- Keeps the two side plates of a robot's shoulder fork at their distance, near the fork's upper edge.
- The plates' inner faces are 55.5 mm apart. Each is 3 mm acrylic with a 2.7 mm hole, 23 mm outboard of the fork's axis and 6.5 mm above it.
- The fork swings up to 95° about that axis. Near the top, the edge of a fixed plate comes within 3.2 mm of the rod's centre line.
- 10 N along the rod, pulling or pushing.
- The plates come off when a servo is changed.
- Two a year, used indoors.

Room decides the thickness. At 4 mm across, the rod clears the fixed plate by 1.2 mm at the nearest point; a 6 mm rod would leave 0.2 mm, too little for plates that flex.

Each end has an M2.5 thread, 8.5 mm deep, so an 8 mm screw through the 3 mm plate gets 5 mm of thread and doesn't bottom. That leaves a wall of 0.75 mm; M3 would leave 0.5 mm. The section there is 7.7 mm², so 10 N gives 1.3 MPa.

I choose aluminium 6061 because a plastic thread in so thin a wall would strip after a few servo changes. The rod is faced to 55.5 mm, chamfered 0.3 mm and tapped on the lathe. The facing matters, since the length sets the fork's width.

The model, in OpenSCAD:

```openscad
// Tie rod. z = 0 at one end, and z runs along the rod, parallel to the fork's axis.

$fn = 96;

LEAD_IN = 0.3;
ROD_TAP = 8.5;
SPAN = 55.5;  // between the plates' inner faces
TIE_D = 4;
d = TIE_D;
length = SPAN;
thread = 2.5;
deep = ROD_TAP;
edge = LEAD_IN;
eps = 0.01;

module rod() {
    difference() {
        rotate_extrude()
            polygon([
                [0, 0],
                [d / 2 - edge, 0],
                [d / 2, edge],
                [d / 2, length - edge],
                [d / 2 - edge, length],
                [0, length]
            ]);
        translate([0, 0, -eps])
            cylinder(d = thread, h = deep + eps);
        translate([0, 0, length - deep])
            cylinder(d = thread, h = deep + eps);
    }
}

rod();
```
